Behind a motor's stator, nine connectors, 27,000 a year, chain coils that stand a quarter turn apart and carry 54.7 A, 130 A at peak. Seen along the motor's axis, with that axis as origin, one joins a flat tail centred at (71.75, 11.5) to another at (11.5, 56); both are 5.6 mm wide and 2 mm thick, thin along their own coil's tooth, which points along x for the first and y for the second. All nine lie in one plane over the last 5.6 mm of the tails, each turned 30° from the one before, and have to pass the tails of the two coils between; solder and potting resin follow.

The current is the coil's own, so a strip of the coil's flat copper, 5.6 by 2 mm, is enough and needs no new stock. I stand it with its width along the motor. All bends are then made the easy way, over the 2 mm thickness, at 6 mm radius.

The link starts against the inner face of the outer tail, with its middle line at 69.75 mm, and ends against the outer face of the inner tail, with its middle line at 58 mm. Between them it runs close to a point 66 mm out at 44°, so it stays between the inner and outer rows of tails. Because it steps inward on its way, nine equal links nest in one plane, and none has to climb over its neighbour.

Each end laps its tail over the full 5.6 by 5.6 mm. That gives 31 mm² of solder, or 1.7 A/mm² at 54.7 A. The coil's wire is enamelled, so the link's ends and the tails are stripped over the laps before soldering.

The part in build123d (millimetres):

```python
"""Coil link."""

import math
from build123d import *

TOOTH_W = 15
LINER_T = 1
COIL_PLAY = 0.2
WIRE_W = 5.6
WIRE_T = 2
WIRE_PITCH = 2.1
TURNS = 8
COIL_FROM = 56
LINK_BEND, LINK_KNEE, LINK_MID_R, LINK_MID_ANGLE = 6, 18, 66, 44
COIL_R = TOOTH_W / 2 + LINER_T + COIL_PLAY + WIRE_W / 2
COIL_TO = COIL_FROM + (TURNS - 0.5) * WIRE_PITCH


def polar(radius, angle):
    return radius * math.cos(math.radians(angle)), radius * math.sin(math.radians(angle))


LAP_FROM = COIL_R - WIRE_W / 2
COIL_LINK = [(COIL_TO - WIRE_T, LAP_FROM), (COIL_TO - WIRE_T, LINK_KNEE), polar(LINK_MID_R, LINK_MID_ANGLE), (LINK_KNEE, COIL_FROM + WIRE_T), (LAP_FROM, COIL_FROM + WIRE_T)]
corners = COIL_LINK

with BuildPart() as link:
    with BuildLine() as path:
        FilletPolyline(*corners, radius=LINK_BEND)
    with BuildSketch(Plane(corners[0], (0, 0, 1), Vector(corners[1]) - Vector(corners[0]))):
        Rectangle(WIRE_W, WIRE_T)
    sweep(path=path.wire())

result = link.part
```
